Water tank at each end of a window robot: 65 ml, feeding a sprayer in any attitude. Datum: robot centre on the glass; x toward the tank, z outward, mm.

- Hangs from bosses at (92, ±58), z 55.5, with 2.9 screws.
- Atomiser: in a soft rim 19 across, squeezed to 2.4, centred at x 110.3, y 0, z 44.2, tilted 25 degrees toward the glass; its lead leaves below.
- Nozzle: clamps the rim, seats at x 113.9, with 2.2 screws 14 either side of y 0, z 44.2 on a 30 degree line.
- Wick: 8 across, along x. Sponge pad inside: 101 x 25 x 2.
- Filler: in a 35 x 16.5 oval wall opening at y -32.3, z 44.5, flush at x 120. Rubber plug: 10.4 stem, 3.2 tether 11.7 toward -y, seat x 118. Spills stay outside.
- Welded lid above.
- Room: x from 82, |y| 56, z 26 to 58; for the ears |y| 63, above z 50 and as far as x 96. Beyond that stand screw towers at (108, ±64), one with a steel plate on it.
- 120,000 a year.

Sprayer and filler must both line up with the robot's wall, so I mould their seats with the tank, in ABS, which also welds well to a lid. The mould parts at the rim, and one slide forms everything that faces outward.

The body is 29.5 x 107 x 28.5 mm with 1.6 mm walls. A bay 26 mm wide sets the wall back to x 103.5 for the sprayer. In it stands a cup, 19.4 mm inside, with a ring cut at 25 degrees that presses the back of the atomiser's rim. A notch below lets its lead out. The wick sits in a 7.5 mm hole, squeezed by half a millimetre so that it stays put. It lets water through, so the seal is made by the ring on the atomiser's rim.

The filler is an oval well closed all round, 34.7 x 16.2 mm, so a spill cannot run into the robot. In its floor are a 10 mm neck and a 3 mm hole for the plug's tether.

Two ribs hold the sponge against the back wall. With the sprayer facing down, about 18 ml stay out of its reach.

CAD program (build123d, mm):

```python
"""Tank."""

from math import cos, radians, sin, tan
from build123d import *

DRAFT = 0.6  # degrees, on every moulded wall, boss and rib that has none of its own
BOSS, PILOT, CLEARANCE = 6, 2.3, 3.2  # for 2.9 screws that cut their own thread
SMALL_BOSS = 4.4
SMALL_PILOT = 1.75
RIB = 1.2
FILLER_Y, FILLER_Z, FILLER_L, FILLER_H = -32.3, 44.5, 35, 16.5
WALL_FACE_X, WALL_PLAY = 120, 0.15  # nozzle and filler end flush in their holes
TANK_X, TANK_L, TANK_Z, TANK_R, TANK_WALL = (83, 112.5), 107, (27, 55.5), 4, 1.6  # 65 ml
TANK_BAY_X, TANK_BAY_W = 103.5, 26  # room for the sprayer
TANK_EAR_X, TANK_EAR_Y, TANK_EAR_T = 92, 58, 2  # each tank hangs in the shell, so that nozzle and filler stay in their holes
PAD, PAD_X, PAD_RIBS, PAD_RIB_Z = (101, 25, 2), 84.9, 25, 40
SPRAY_FACE_X = 113.9
SPRAY_SCREW_R = 14
SPRAY_SCREW_TURN = 30
RIM_SQUEEZED = 2.4
ATOMISER_X, ATOMISER_Z, SPRAY_TILT = 110.3, 44.2, 25  # the jet meets the glass 85 ahead of the wall
SEAT_D, CUP_D = (12.5, 15.5), (19.4, 22)  # the rings that press the atomiser's rim, and the cup round it: inside, outside
WICK_D = 8
WICK_SQUEEZE = 0.5
WELL_WALL = 1.15
FLAP = (27, 13.4, 2)
NECK_D = 10
PEG_D = 3
PEG_AT = -11.7
NECK_X = WALL_FACE_X - FLAP[2]
UP = (Align.CENTER, Align.CENTER, Align.MIN)
CUT = Mode.SUBTRACT


def lean(run, draft=DRAFT):
    """How far a drafted face moves sideways over that run."""
    return abs(run) * tan(radians(draft))


def polar(r, angle):
    return r * cos(radians(angle)), r * sin(radians(angle))


def pin(d, tip, root, draft=DRAFT, mode=Mode.ADD):
    """A round boss or cored hole along z: d across at its tip, wider toward its root."""
    radii = (d / 2, d / 2 + lean(root - tip, draft))[::1 if tip < root else -1]
    with Locations((0, 0, min(tip, root))):
        if draft:
            Cone(*radii, abs(root - tip), align=UP, mode=mode)
        else:
            Cylinder(d / 2, abs(root - tip), align=UP, mode=mode)


def bore(d, z0, z1):
    """A straight hole along z."""
    pin(d, z0, z1, 0, CUT)


def lead_in(d, z, way, size=0.3):
    """A chamfer on the mouth of a hole at z that opens up (1) or down (-1)."""
    pin(d - 0.2, z - way * (size + 0.1), z, 45, CUT)


def screw_hole(mouth, end, d=PILOT):
    """A cored pilot hole, d across at half its depth, with its lead-in."""
    pin(d - lean(end - mouth), end, mouth, mode=CUT)
    lead_in(d + 0.1, mouth, 1 if mouth > end else -1)


def block(length, width, radius, tip, root, draft=DRAFT, mode=Mode.ADD):
    """A rib, wall or pocket along z with round corners: that size at its tip, wider toward its root."""
    grow = lean(root - tip, draft)
    with BuildSketch(Plane((0, 0, root), x_dir=(1, 0, 0), z_dir=(0, 0, tip - root))) as foot:
        if 2 * radius >= width:
            SlotOverall(length + 2 * grow, width + 2 * grow)
        elif radius:
            RectangleRounded(length + 2 * grow, width + 2 * grow, radius + grow)
        else:
            Rectangle(length + 2 * grow, width + 2 * grow)
    add(extrude(foot.sketch, abs(tip - root), taper=draft, mode=Mode.PRIVATE), mode=mode)


def level_edges(part, z):
    """The edges that lie flat at that height."""
    return part.edges().filter_by(lambda e: all(abs((e @ t).Z - z) < 0.01 for t in (0, 0.5, 1)))


def facing_out(y, z):
    """A frame on the line through the +x wall: its z is the robot's x."""
    return Plane.YZ.location * Pos(y, z)


ATOMISER_PLACE = Location((0, 0, ATOMISER_X), (SPRAY_TILT, 0, 0))  # in the frame that faces out at its height
SPRAY_SCREWS = [polar(side * SPRAY_SCREW_R, SPRAY_SCREW_TURN) for side in (-1, 1)]


def tank_plan(inset):
    """The tank from above, with the sprayer's bay."""
    back, front, bay, end, side = TANK_X[0] + inset, TANK_X[1] - inset, TANK_BAY_X - inset, TANK_L / 2 - inset, TANK_BAY_W / 2 + inset
    half = [(bay, side), (front, side + 0.5), (front, end), (back, end)]
    with BuildSketch() as plan:
        Polygon(*half, *[(x, -y) for x, y in reversed(half)], align=None)
        fillet(plan.vertices().filter_by(lambda v: abs(v.X - bay) > 0.01), TANK_R - inset)
        fillet(plan.vertices().filter_by(lambda v: abs(v.X - bay) < 0.01), 1 + inset)
    return plan.sketch


def tank_form(inset, root, tip, draft=DRAFT):
    """That plan at the root, drafted toward the tip."""
    return extrude(tank_plan(inset).moved(Pos(0, 0, root)), abs(tip - root), dir=(0, 0, tip - root), taper=draft, mode=Mode.PRIVATE)


def rim_seat(side, root):
    """A ring along x, cut on the slant to press the back (-1) or the front (1) of the atomiser's rim."""
    face = Plane(ATOMISER_PLACE).offset(side * RIM_SQUEEZED / 2)
    tip = ATOMISER_X - side * SEAT_D[1] / 3
    with BuildPart() as seat:
        with Locations((0, face.origin.Y)):
            pin(SEAT_D[1], tip, root)
            pin(SEAT_D[0], root, tip, mode=CUT)
        split(bisect_by=face, keep=Keep.TOP if side > 0 else Keep.BOTTOM)
    return seat.part


low, high = TANK_Z
bay, front = TANK_BAY_X - 0.8, TANK_X[1] - 1.3
with BuildPart() as holder:  # for the atomiser
    pin(CUP_D[1], SPRAY_FACE_X, bay)
    with Locations(Rot(0, 0, SPRAY_SCREW_TURN)):
        block(2 * SPRAY_SCREW_R, SMALL_BOSS - 0.6, 0, SPRAY_FACE_X, bay)
    with Locations(*SPRAY_SCREWS):
        pin(SMALL_BOSS + 0.4, SPRAY_FACE_X, bay)
    pin(CUP_D[0], TANK_BAY_X, SPRAY_FACE_X, mode=CUT)
    with Locations((0, -CUP_D[1] / 2)):
        block(2.4, 4, 0, TANK_BAY_X, SPRAY_FACE_X, mode=CUT)  # way out for its lead
    add(rim_seat(-1, bay))
with BuildPart() as well:  # shut all round, so that what is spilt stays out of the body
    length, width = FILLER_L - 2 * WALL_PLAY, FILLER_H - 2 * WALL_PLAY
    block(length, width, width / 2, WALL_FACE_X, front)
    chamfer(level_edges(well, WALL_FACE_X), 0.3)
    block(length - 2 * WELL_WALL, width - 2 * WELL_WALL, width / 2, TANK_X[1], WALL_FACE_X, mode=CUT)
    block(NECK_D + 3.2, width - WELL_WALL, 3.5, NECK_X, front)
    with Locations((PEG_AT, 0)):
        pin(PEG_D + 2.4, NECK_X, front)
with BuildPart() as tank:
    add(tank_form(0, high, low))
    with Locations((TANK_EAR_X, 0)):
        block(BOSS + 2, 2 * TANK_EAR_Y + BOSS + 2, BOSS / 2 + 0.9, high - TANK_EAR_T, high, 0)
    with Locations(facing_out(0, ATOMISER_Z)):
        add(holder.part)
        bore(WICK_D - WICK_SQUEEZE, bay - 2, TANK_BAY_X)
        with Locations(*SPRAY_SCREWS):
            screw_hole(SPRAY_FACE_X, TANK_BAY_X + 1, SMALL_PILOT)
    with Locations(facing_out(FILLER_Y, FILLER_Z)):
        add(well.part)
        for at, d in ((0, NECK_D), (PEG_AT, PEG_D)):
            with Locations((at, 0)):
                pin(d, front - 2, NECK_X, mode=CUT)
                lead_in(d + 0.2, NECK_X, 1, 0.4)
    add(tank_form(TANK_WALL, high, low + TANK_WALL), mode=CUT)
    with Locations(*[(PAD_X + PAD[2] + 2.2, s * PAD_RIBS) for s in (-1, 1)]):
        block(4, RIB, 0, PAD_RIB_Z, low + TANK_WALL)  # hold the pad to the wall
    with Locations((TANK_EAR_X, -TANK_EAR_Y), (TANK_EAR_X, TANK_EAR_Y)):
        bore(CLEARANCE, high - TANK_EAR_T, high)

result = tank.part
```
